The right side of a carrier's deck tail needs an outer wall, through which the fitter also reaches the upper pin of the tilt cylinder. With x forward from the deck's middle and z above ground, the 35 mm pin lies at x -975, z 890, and two M8 screws with 13 mm heads hold its keeper 26 mm above the axis and 19 mm to either side; a 120 mm square plate later covers the access, on M4 screws 104 mm apart. The wall meets a rear wall at x -1192, a step plate at x -543, a top frame at z 1055, an 80 mm square end rim with its underside at z 975 and its front face at x -1120, a floor with its underside at z 772, and a skid whose lowest face is at z 713 from x -977 to -853; a flat aerial is mounted at x -1112, z 946 on screws 100 mm apart, a lamp cable passes at x -575, z 949, and 100 walls a year work outdoors.

The access hole sets the layout. The keeper's screws lie 32 mm from the pin's axis, and their heads reach 39. A 90 mm hole centred on the pin clears them by 6 mm and lets reamer, pin and screws through in a straight line. The four cover screws stand 73.5 mm from the centre at the corners, well outside the hole.

The wall is flat 6 mm S355, laser-cut. The M4 holes for cover and aerial are tapped straight into it, so no nuts are needed inside the closed tail.

Its lower edge drops to z 713 along the skid, so that the skid's bent sheet has a side to be welded to. The upper rear corner is stepped at x -1120, z 975. A 10 mm hole takes the aerial's lead and a 40 mm hole the lamp's cable.

The model, in FreeCAD:

```python
"""Right tail wall, lying flat: x is the deck's x, y the height above ground (the brief's z), and z = 0 the middle of the thickness."""

import FreeCAD as App
import Part
from FreeCAD import Vector

CYLINDER_BASE, ACCESS_D = (-975, 890), 90  # in the deck; reamer and pin reach it through a hole behind the type plate
DECK_L = 2400
RIM = 80
RIM_TOP = 1055
RIM_Z0 = RIM_TOP - RIM
RIM_X = DECK_L / 2 - RIM
WALL_T = 6
END_WALL_X = 1192
TAIL_FLOOR_Z = 772
STEP_X = -553
SKID = [(-853, TAIL_FLOOR_Z), (-853, 713), (-977, 713), (-END_WALL_X, 767)]
LAMPS = ((1039, 877, 90), (-575, 909, -45))
TYPE_PLATE = CYLINDER_BASE
TYPE_PLATE_PITCH = 104
AERIAL = (-1112, 946)
AERIAL_PITCH = 100


def corners(dx, dy, x=0, y=0):
    """A screw pattern: four places, or two if one pitch is 0."""
    return sorted({(x + i * dx / 2, y + j * dy / 2) for i in (1, -1) for j in (1, -1)})


def shape(*points):
    vectors = [Vector(x, y, 0) for x, y in points]
    return Part.Face(Part.makePolygon(vectors + vectors[:1]))


def holes(d, *places):
    return [Part.makeCylinder(d / 2, WALL_T + 2, Vector(x, y, -WALL_T / 2 - 1)) for x, y in places]


def plate(face, t):
    """Gives the face its thickness, half to each side."""
    return face.translated(Vector(0, 0, -t / 2)).extrude(Vector(0, 0, t))


def tail_wall():
    return shape(SKID[3], SKID[2], SKID[1], (SKID[0][0], SKID[3][1]), (-762, SKID[3][1]), (-742, 735), (STEP_X + 12, 735), (STEP_X + 12, RIM_TOP), (-RIM_X, RIM_TOP), (-RIM_X, RIM_Z0), (-END_WALL_X, RIM_Z0))


def make_right_tail_wall():
    cuts = holes(40, (LAMPS[1][0], LAMPS[1][1] + 40))  # the lamp's cable
    cuts += holes(4, *corners(TYPE_PLATE_PITCH, TYPE_PLATE_PITCH, *TYPE_PLATE), *corners(AERIAL_PITCH, 0, *AERIAL))
    cuts += holes(10, AERIAL)
    cuts += holes(ACCESS_D, CYLINDER_BASE)
    return plate(tail_wall(), WALL_T).cut(cuts)


result = make_right_tail_wall()
Part.show(result)
```
